We need one half of a toy robot's hollow forearm, which joins its bent upper arm to a separate fist. The other half meets it on the plane through the forearm's axis. With the elbow end as zero, the upper arm's tang reaches 9.5 mm in. It is 12.6 mm across and 10.6 mm over two flats, turned by 9 degrees, with a collar 15.4 mm across at 2 to 3.9 mm. At the other end the fist starts at 41.8 mm. Its neck is 30 mm across and 28 mm over flats, and the flange behind it is 32.6 mm across with its rim at 38.6 to 39.7 mm. Neither piece may turn or pull out. The worst case is a child's 90 N across the knuckles, 65 mm from the elbow end. 200,000 a year are wanted.

Both neighbours bring a collar and flats, so the simplest forearm is a shell in two halves that closes round them. It is injection moulded in ABS, about 1.5 mm thick, and swells to 39 mm across at 28.6 mm, which leaves room inside for the fist's flange.

At the wrist the end wall has a flatted opening with 0.1 mm play round the neck, and the flange lies behind it. The wall ends at 41.7 mm, so the fist's cuff covers the joint.

At the elbow the tang is held twice, in the end wall and in a rib at 6.3 to 9.3 mm. That span is short: 90 N x 64 mm / 6.7 mm puts 860 N on the rib. If it takes the load alone, a rib of 1.1 mm would bear about 74 MPa, far above the 40 MPa or so that ABS bears. So the rib is 3 mm thick, which brings the load down to about 27 MPa. This counts on the same rib in the other half, which is asked of that half's designer. The skin will sink a little over it, and the joint must still be tested.

Two bosses at 15.5 and 33 mm take screws from the other half. They don't suffice alone. When the 90 N acts square to the seam, the tang pushes one half's rib away from the other half, and the halves pivot on their wrist end: 860 N x 34 mm / 26 mm puts about 1,100 N on the nearer screw. Its 5 mm of thread strips from ABS at 900 N at best. So the seam, with the ribs' edges, is cemented as well; the 100 mm² or so nearest the elbow then carries the 860 N at about 9 MPa. The forearm can't be opened again, but nothing in it needs service.

The model, in FreeCAD:

```python
"""Left forearm front."""

import math
import FreeCAD as App
import Part
from FreeCAD import Vector

WALL, DRAFT = 1.5, 1.0
CORE_DRAFT = 0.6
PLAY = 0.1
SCREW_D = 2.3
PILOT_UNDER, BOSS_D = 0.4, 4.6  # a pilot is so much under its screw
SPIGOT = 1.2  # each boss enters the other half's well by this much, and locates it
ARM_ROLL = 9
TANG = (6.3, 5.3)  # radius, flats
FOREARM = [(12.2, 1.6), (15.7, 6.5), (18.4, 16.6), (19.5, 28.6), (18.9, 36.6), (17.4, 42.6)]  # radius, along the arm
FOREARM_SCREWS, PAD_AT, PAD_D, PAD_R = (15.5, 33), 23.7, 12.5, 20.6
CUFF, WRIST = (18.2, 41.8, 47.9), (15, 14)  # cuff: radius, from, to; wrist: radius, flats


def tan(angle):
    return math.tan(math.radians(angle))


def turned(profile):
    """A profile of (radius, height) revolved about Z; a list within it is a smooth curve."""
    runs = [[Vector(r, 0, z) for r, z in (run if isinstance(run, list) else [run])] for run in profile]
    edges = []
    for run, following in zip(runs, [*runs[1:], runs[0]]):
        if len(run) > 1:
            curve = Part.BSplineCurve()
            curve.interpolate(run)
            edges.append(curve.toShape())
        edges.append(Part.makeLine(run[-1], following[0]))
    return Part.Face(Part.Wire(edges)).revolve(Vector(0, 0, 0), Vector(0, 0, 1), 360)


def flatted(radius, flats, start, end, turn=0):
    """A round shank with two flats, which carry torque."""
    shank = Part.makeCylinder(radius, end - start, Vector(0, 0, start))
    shank = shank.common(Part.makeBox(60, 2 * flats, 149, Vector(-30, -flats, -50)))
    return shank.rotated(Vector(0, 0, 0), Vector(0, 0, 1), turn)


def boss(z, meet, root):
    height = root - meet
    return Part.makeCone(BOSS_D / 2, BOSS_D / 2 + height * tan(CORE_DRAFT), height, Vector(0, meet, z), Vector(0, 1, 0))


def pilot(z, meet, end):
    """The hole in which a screw forms its own thread, with a lead-in."""
    r = (SCREW_D - PILOT_UNDER) / 2
    lead_in = Part.makeCone(SCREW_D / 2 + 0.1, r, 0.35, Vector(0, meet, z), Vector(0, 1, 0))
    hole = Part.makeCone(r, r - (end - meet) * tan(0.55), end - meet - 0.35, Vector(0, meet + 0.35, z), Vector(0, 1, 0))
    return lead_in.fuse(hole)


def forearm_body(wall, end):
    """The gauntlet; end closes its profile toward the wrist."""
    curve = [(r - wall * 1.05, z + wall * 0.5 * (k < 2)) for k, (r, z) in enumerate(FOREARM)]
    if wall:
        return turned([(0, wall + 0.2), curve[:-1] + end[:1], *end[1:]])
    return turned([(0, -0.2), (11, 0.2), (11.6, 0.7), (11.7, 1.5), curve, *end])


# the origin is at the elbow end
skin = forearm_body(0, [(0, 44)])
room = forearm_body(WALL, [(16.7, CUFF[1] - 1.75), (0, CUFF[1] - 0.6)])

# round pads and studs on the seam, one of each a side
pads = []
for side in (1, -1):
    pad = turned([(0, 15), (PAD_D / 2 + 0.3, 15), (PAD_D / 2, PAD_R - 0.8), (PAD_D / 2 - 0.6, PAD_R - 0.3), (0, PAD_R)])
    pad.Placement = App.Placement(Vector(0, 0, PAD_AT), App.Rotation(Vector(0, 1, 0), 90 * side))
    pads += [pad, Part.makeSphere(1.7, Vector(12.6 * side, 0, 3))]
skin = skin.fuse(pads)

# the front half, up to the drafted wrist end
top = CUFF[1] - PLAY
profile = [Vector(-30, 0, -5), Vector(-30, 30, -5), Vector(-30, 30, top - 30 * tan(DRAFT)), Vector(-30, 0, top)]
front = Part.Face(Part.makePolygon(profile + profile[:1])).extrude(Vector(60, 0, 0))
skin = skin.common(front)

# the rib bears 860 N from the tang; its edges and the seam are cemented to the other half's
sections = []
for y in (0, 20):
    lean = y * tan(0.5)
    x, z0, z1 = 20 + lean, 6.3 - lean, 9.3 + lean
    corners = [Vector(-x, y, z0), Vector(x, y, z0), Vector(x, y, z1), Vector(-x, y, z1)]
    sections.append(Part.makePolygon(corners + corners[:1]))
rib = Part.makeLoft(sections, True, True)
rib = rib.cut(flatted(TANG[0] + PLAY, TANG[1] + PLAY, 0, 12, ARM_ROLL))

forearm = skin.cut(room.cut([rib, *(boss(z, -SPIGOT, 30) for z in FOREARM_SCREWS)]))
forearm = forearm.fuse([boss(z, -SPIGOT, 0.5) for z in FOREARM_SCREWS]).removeSplitter()

tang_seat = flatted(TANG[0] + PLAY, TANG[1] + PLAY, -1, 2.5, ARM_ROLL)
wrist_seat = flatted(WRIST[0] + PLAY, WRIST[1] + PLAY, CUFF[1] - 2.2, CUFF[1] + 2)
forearm = forearm.cut([*(pilot(z, -SPIGOT, 15.5) for z in FOREARM_SCREWS), tang_seat, wrist_seat])

result = forearm.removeSplitter()
Part.show(result)
```
